The front of an air cylinder's bore needs a cover that guides and seals the rod. All depths are from the housing's front face.

- Housing: seat 22 H9 down to 5 mm, then bore 20 H9, with a 1.5 mm air drilling in its wall at 10.5.
- A retaining ring holds the cover; its rear face is at 2.6 and its lugs reach in to 7.3 mm from the axis.
- Rod: 9.97 mm, sliding 15 mm at up to 500 mm/s; its spanner flats run out just short of 1 mm deep.
- Rod seal: U-cup 10 x 14 x 2.8, open to the pressure.
- Housing seal: O-ring 17 x 1.5.
- The piston group stops against the inner face, at 11.5, on a ring 13 mm across: 314 N steady, about 3 kN in a blow.
- Air at 1.0 MPa must reach the bore and the rod seal. No lubrication after assembly.
- 30,000 a year.

Bearing, seats and both seal grooves must share one axis, so I turn them in one clamping, from 6061-T6 bar. Hard anodising makes the bore a bearing surface without a bush. It is cut to 10.05 and leaves 0.04 to 0.07 mm of play on the rod, over 5.3 mm.

The flange ends at 4.8, which is 0.2 short of the seat's floor, so the retaining ring always finds its groove. The nose is 13 mm across to pass inside the ring's lugs, and starts 1 mm deep, behind the rod's flats.

The O-ring groove, 17.6 mm at its root, squeezes the cord by a fifth. It lies ahead of the air drilling, so the O-ring never passes that edge. The last 2 mm are relieved to 18.4 mm, which lets the air past into the bore. A 10.5 mm throat lets it on into the U-cup's hollow. A 30 degree ramp guides the spigot in.

The model, in CadQuery:

```python
"""Collar. Its origin lies in the housing's front face, 1 mm ahead of the nose, and Z points into the bore."""

from math import radians, tan
import cadquery as cq

bore_d = 20
rod_size = 10
lead_angle = 30  # ramps that a seal passes
lead_slope = tan(radians(lead_angle))
lead_in = 0.3
edge_break = 0.2
coat_room = 0.05  # the collar's fitting holes are cut so much over size, within 0.01; 25 µm of hard anodising takes back 0.025 and leaves them H9
seat_size = 22
seat_depth = 5
groove_at = 1.6
ring_t = 1
nose_d, nose_at, nose_r = 13, 1, 0.4
flange_at = groove_at + ring_t
flange_end = seat_depth - 0.2  # end play, so that the ring always finds its groove
collar_end = 11.5
collar_play = 0.08  # turned within 0.01: 0.06 to 0.1 of play once both pieces are coated
flange_d = seat_size - collar_play
spigot_d = bore_d - collar_play
bearing_d = rod_size + coat_room
ramp_l = 0.6  # leads the spigot into the bore
relief_d, relief_l = 18.4, 2  # lets the air round collar and piston
gasket_at, gasket_groove_w, gasket_groove_d = 6.1, 2, 17.6
cup_d = 14
cup_at, cup_groove_w = 6.5, 3
cup_groove_d = cup_d + coat_room
throat_d = 10.5  # lets the air into the rod seal's hollow

step_at = collar_end - relief_l
collar = (
    cq.Workplane("XZ")
    .polyline(
        [
            (bearing_d / 2, nose_at),
            (nose_d / 2, nose_at),
            (nose_d / 2, flange_at),
            (flange_d / 2, flange_at),
            (flange_d / 2, flange_end),
            (spigot_d / 2, flange_end),
            (spigot_d / 2, step_at - ramp_l),
            (spigot_d / 2 - ramp_l * lead_slope, step_at),
            (relief_d / 2, step_at),
            (relief_d / 2, collar_end),
            (throat_d / 2, collar_end),
            (throat_d / 2, cup_at),
            (bearing_d / 2, cup_at),
        ]
    )
    .close()
    .revolve(360, (0, 0), (0, 1))
)
collar = collar.faces("<Z").edges().chamfer(edge_break)
collar = collar.edges(cq.selectors.RadiusNthSelector(-1)).chamfer(edge_break)
collar = collar.faces(">Z").edges().chamfer(lead_in)
collar = (
    collar.edges("%CIRCLE")
    .filter(lambda e: abs(e.Center().z - flange_at) < 0.01)
    .edges(cq.selectors.RadiusNthSelector(0))
    .fillet(nose_r)
)

# Grooves for the tube gasket and the rod seal
gasket_groove = (
    cq.Workplane("XY", origin=(0, 0, gasket_at))
    .circle(seat_size / 2)
    .circle(gasket_groove_d / 2)
    .extrude(gasket_groove_w)
)
cup_groove = (
    cq.Workplane("XY", origin=(0, 0, cup_at))
    .circle(cup_groove_d / 2)
    .extrude(cup_groove_w)
)

result = collar.cut(gasket_groove).cut(cup_groove)
```
